In a truck drum brake this shaft turns to spread two shoes, and it slides in from the wheel side through a greased bush of 48 mm bore and 115 mm length. From the bush's inboard end, a lever with a 21-tooth spline of module 2 sits at -55 to -25 mm and is held by an M10 bolt, its 62 mm hub reaching on to -1 mm, and the shoes' 36 mm rollers are centred at 157.5 mm, 40.2 mm to each side of the axis when released. The brake's spider is cut back there to 54 mm from the axis, so that the cam can turn. The lever gives 1.55 kN·m, each roller needs 60 kN at every state of wear, and since the shoes pivot opposite the cam their tips must travel 26 mm to use up 12 mm of lining and 1 mm of drum; 480 shafts are needed a year.

Constant force at every state of wear asks for a constant lever, so the cam is an S of two involutes with a 13 mm arm: 1.55 kN·m / (2 x 13 mm) = 60 kN per roller. Its 27.5 mm of lift covers the 26 needed.

I turn the shaft from 42CrMo4 with a full head, hob the spline and mill the S, 33 mm wide. The lobes are induction hardened against the rollers.

The spline is 46 mm across and the journal 47.9, so both pass through the bush from the wheel side. A 60 mm collar stops it there, and the bolted lever holds it from the other side.

The weakest section is the 36 mm neck behind the spline: 1.55 kN·m gives 169 MPa in torsion, which is why I use alloy steel.

The model, in FreeCAD:

```python
"""Brake camshaft. z runs toward the wheel, and the bush's inboard end lies at z = 70."""

import math
import FreeCAD as App
import Part
from FreeCAD import Vector

KNUCKLE_Z2 = 185
SPIDER_Z0 = 210
SPIDER_Z1 = 245
CAM_D = 48
CAM_LOBE_R = 20
CAM_THROW = 13
CAM_W = 33
ROLLER_R = 18
CAM_FLANK = (-5, 130)
CAM_TIP = 10
CAM_NECK_D = 38
SHOE_Z = (SPIDER_Z0 + SPIDER_Z1) / 2
CAM_Z0 = 15
SPLINE_MODULE = 2
CAM_TEETH = 21
RUN = 0.1
Z_AXIS = Vector(0, 0, 1)


def polar(radius, degrees):
    return Vector(radius * math.cos(math.radians(degrees)), radius * math.sin(math.radians(degrees)), 0)


def line(start, end):
    return Part.LineSegment(start, end).toShape()


def flank(module, teeth, backlash, steps=2):
    """Radius and half angle along a 20 degree involute tooth, root to tip."""
    pitch, pressure = module * teeth / 2, math.radians(20)
    root, tip = pitch - 1.25 * module, pitch + module
    base = pitch * math.cos(pressure)

    def half_angle(radius):
        roll = math.acos(min(base / radius, 1))
        return math.degrees((math.pi * module / 2 - backlash) / (2 * pitch) + math.tan(pressure) - pressure - math.tan(roll) + roll)

    start = max(root, base)
    radii = [root] * (root < base) + [start + (tip - start) * (k / steps) ** 1.2 for k in range(steps + 1)]
    return [(radius, half_angle(radius)) for radius in radii]


def toothed(module, teeth, backlash):
    """A gear or spline with one tooth on +x."""
    side = flank(module, teeth, backlash)
    edges = []
    for k in range(teeth):
        rising, falling = ([polar(r, 360 * k / teeth + hand * a) for r, a in side] for hand in (-1, 1))
        if len(rising) > 3:
            edges.append(line(rising[0], rising[1]))
        edges.append(Part.Arc(*rising[-3:]).toShape())
        edges.append(line(rising[-1], falling[-1]))
        edges.append(Part.Arc(*falling[-3:]).toShape())
        if len(falling) > 3:
            edges.append(line(falling[1], falling[0]))
        edges.append(line(falling[0], polar(side[0][0], 360 * (k + 1) / teeth - side[0][1])))
    return Part.Face(Part.Wire(edges))


CAM_SPLINE_D = SPLINE_MODULE * (CAM_TEETH + 2)
# (radius, z) from the end of the spline to the cam
CAMSHAFT = [(0, CAM_Z0 + 30), (18, CAM_Z0 + 30), (18, CAM_Z0 + 54), ((CAM_D - RUN) / 2, CAM_Z0 + 54),
            ((CAM_D - RUN) / 2, KNUCKLE_Z2 + 0.3), (30, KNUCKLE_Z2 + 0.3), (30, KNUCKLE_Z2 + 10), (CAM_NECK_D / 2, KNUCKLE_Z2 + 10), (CAM_NECK_D / 2, SHOE_Z - CAM_W / 2), (0, SHOE_Z - CAM_W / 2)]


def tangent_arc(start, tangent, end):
    """An arc that leaves start along the unit vector tangent."""
    chord = end - start
    bisector = tangent + chord * (1 / chord.Length)
    middle = start + bisector * (chord.Length / bisector.Length ** 2)
    return Part.Arc(start, middle, end).toShape()


def cam_lobes():
    """An S of two involutes, each in three arcs. They unwind from a circle of radius CAM_THROW, which is the cam's arm at every state of wear."""
    start, (first, last) = 90 - math.degrees(math.atan2(CAM_THROW, CAM_LOBE_R + ROLLER_R)), CAM_FLANK
    turns = [first + (last - first) * k / 6 for k in range(7)]
    lobe = [App.Rotation(Z_AXIS, start + turn).multVec(Vector(CAM_LOBE_R + CAM_THROW * math.radians(turn), CAM_THROW, 0)) for turn in turns]
    heel = lobe[-1] - polar(CAM_TIP, start + last)
    edges = []
    for hand in (1, -1):
        arcs = [Part.Arc(*[p * hand for p in lobe[k:k + 3]]).toShape() for k in (0, 2, 4)]
        edges += arcs
        edges.append(line(lobe[-1] * hand, heel * hand))
        edges.append(tangent_arc(lobe[0] * -hand, arcs[0].tangentAt(arcs[0].FirstParameter), heel * hand))  # the roller's pocket
    lobes = Part.Face(Part.Wire(edges)).extrude(Vector(0, 0, CAM_W))
    corners = [corner * hand + Vector(0, 0, CAM_W / 2) for corner in (lobe[-1], heel) for hand in (1, -1)]
    return lobes.makeFillet(3, [e for e in lobes.Edges if any((e.CenterOfMass - c).Length < 0.01 for c in corners)])


points = [Vector(r, 0, z) for r, z in CAMSHAFT]
shaft = Part.Face(Part.makePolygon(points + points[:1])).revolve(Vector(0, 0, 0), Z_AXIS, 360)

# the cone chamfers the spline's end by 1 mm
spline = toothed(SPLINE_MODULE, CAM_TEETH, 0.1).extrude(Vector(0, 0, 30))
spline = spline.common(Part.makeCone(CAM_SPLINE_D / 2 - 1, CAM_SPLINE_D / 2 + 29, 30))
spline.translate(Vector(0, 0, CAM_Z0))

cam = cam_lobes()
cam.translate(Vector(0, 0, SHOE_Z - CAM_W / 2))

shaft = shaft.multiFuse([spline, cam]).removeSplitter()
shaft = shaft.cut(Part.makeCylinder(5, 25, Vector(0, 0, CAM_Z0)))

result = shaft
Part.show(result)
```
